This block holds an M12 x 100 jack screw, and we want one design for two jobs.

On each track (2 a machine) it is welded to the side of a beam, and the screw pushes the idler's slide rearwards. The screw's axis lies 20 mm from the beam's face. A skid turn presses 26 kN back along the screw.

On the conveyors' take-ups (6 a machine) it is welded to a thin wall, again with the axis 20 mm from the face, and moves a bearing by 20 mm. The load there is far smaller.

Along the screw there is room for 35 mm. Across it, on the track, the lug may reach 40 mm below the axis and 30 mm above. It is exposed to mud and painted over. That makes 800 a year.

The track's 26 kN acts 20 mm from the weld, so it tries to tip the block: 520 N m. The welded face is 54 mm high and 25 mm along the screw, a modulus of 5,625 mm³, which gives 92 MPa. At 12 mm thick it would be 400 MPa, more than S355 yields at. So the lug is 25 mm plate.

The same 25 mm gives the M12 thread two diameters of length. The screw itself sees 26,000 / 84 = 308 MPa, within class 8.8.

The outline is a plain rectangle, 40 x 54, laser-cut. The hole lies 20 mm from both sides and 20 mm from one end. The track lug is welded by a side and the take-up lug by that end, and the axis comes out right in both. The longer end, 34 mm from the hole, adds weld length on the track. The hole is drilled and tapped in a jig.

The part in OpenSCAD (millimetres):

```openscad
// Tension lug, drawn at its place on the track: y runs to the machine's rear,
// z up from the ground, and the screw's axis lies at x = 0, z = 212.

$fn = 96;

SLIDE_T = 40;
SLIDE_Z = 212;
TENSION_Y = 1125;

LUG_T = 25;
SCREW_D = 12;
eps = 0.01;

difference() {
    translate([-SLIDE_T / 2, TENSION_Y, SLIDE_Z - 34])
        cube([SLIDE_T, LUG_T, 34 + 20]);
    translate([0, TENSION_Y - eps, SLIDE_Z])
        rotate([-90, 0, 0])
            cylinder(d = SCREW_D, h = LUG_T + 2 * eps);
}
```
